A pallet truck's cabinet frame stands on two supports, one along each side bay. Design the support; 400 are needed a year. Heights are from the bay's floor, lengths from the support's middle.

- It stands on the bay's flat steel floor, and is welded to it. The floor has two 9 mm holes for a castor's screws, 17.5 behind the support's middle and 78.5 ahead of it, centred 11 from the foot's middle line on the side away from the skirt.
- It carries the frame's foot, a flat bar 315 long, 40 wide and 8 thick, centred over it.
- The foot is held by three M8 screws at −100, 0 and +100, which reach 13 below the foot.
- The truck's skirt rises to 44, with its inner face 21 from the foot's middle line. The foot must pass above it, since the welded frame may lie 3 off in any direction.
- On the other side, a battery tray stands 22 from the middle line in the left bay. In the right bay an oil tank stands 21 from it, and reaches from 9 to 104 high.
- When the truck is craned by its cabinet, each support is pulled up with 2 kN near its rear end.
- Dry, indoors.

The foot's edge would have only 1 mm beside the skirt, less than the frame's scatter, so the support has to lift it over the edge. A height of 50 mm leaves 6 above the skirt.

Flat bar of 50 × 20 in S235, set on edge, gives that height with one saw cut at each end. It is 305 long, so it bears under nearly the whole foot and holds all three screws. At 20 wide it leaves 6 mm of steel each side of an M8 thread and stays 12 clear of the battery tray and 11 clear of the oil tank.

The foot itself is too tight in the right bay. Its inner edge has only 1 mm beside the oil tank, which is too high to be passed over, so a frame that lies 3 inward would press 2 mm into the tank. Before the frame is made, that foot needs a notch 3 deep and 60 long in the middle of its inner edge, which leaves 1 mm at worst.

The threads are 18 deep for screws that reach 13. They are drilled and tapped through a template once the bar is in place, so that welding can't move them. The weld along the bar's inner edge stops 10 short of each castor hole, so that none of it runs into the castor's threads below. The 2 kN pull is small for M8 screws; height and thread room set the section.

The part in build123d (millimetres):

```python
"""Sill. x is up and z runs forward along the bar; the origin is the bar's middle, 25 above the bay's floor."""

from build123d import *

SILL = (305, 20, 50)  # the frame stands on two of these, above the skirt's edge
FOOT_SCREWS = (-100, 0, 100)
CUT = Mode.SUBTRACT
PITCHES = {3: 0.5, 4: 0.7, 5: 0.8, 6: 1, 8: 1.25, 10: 1.5, 12: 1.75, 16: 2, 20: 2.5}


def on(origin, normal=(0, 0, 1), x=None):
    """The place whose z is the normal."""
    z = Vector(normal).normalized()
    level = (0, 1, 0) if abs(z.X) > 0.999 else Vector(1, 0, 0) - z * z.X
    return Plane(origin, x_dir=level if x is None else x, z_dir=z).location


def contour(corners, mode=Mode.ADD):
    """Adds a polygon to the open sketch; a third number rounds that corner."""
    area = sum(a[0] * b[1] - b[0] * a[1] for a, b in zip(corners, corners[1:] + corners[:1]))
    with BuildSketch(mode=Mode.PRIVATE) as flat:
        Polygon(*[c[:2] for c in corners[:: 1 if area > 0 else -1]], align=None)
        for c in corners:
            if len(c) > 2:
                fillet(flat.vertices().sort_by_distance((c[0], c[1], 0))[0], c[2])
    add(flat.sketch, mode=mode)


def spin(profile, mode=Mode.ADD):
    """Revolves (r, z) corners about z."""
    with BuildSketch(Plane.XZ, mode=Mode.PRIVATE) as section:
        contour(profile)
    revolve(section.sketch, Axis.Z, mode=mode)


def blind_tap(d, depth, place, pitch=None):
    """A tapped hole down from place: the thread, three pitches of core hole, the drill's point."""
    p = pitch or PITCHES[d]
    core = round(d - p, 1) / 2
    with BuildPart(mode=Mode.PRIVATE) as hole:
        spin([(0, 0), (d / 2, 0), (d / 2, -depth), (core, -depth), (core, -depth - 3 * p), (0, -depth - 3 * p - 0.6 * core)])
    add(place * hole.part, mode=CUT)


length, wide, high = SILL
with BuildPart() as sill:
    with BuildSketch():
        Rectangle(high, wide)
    extrude(amount=length / 2, both=True)
    for z in FOOT_SCREWS:
        blind_tap(8, 18, on((high / 2, 0, z), (1, 0, 0)))

result = sill.part
```
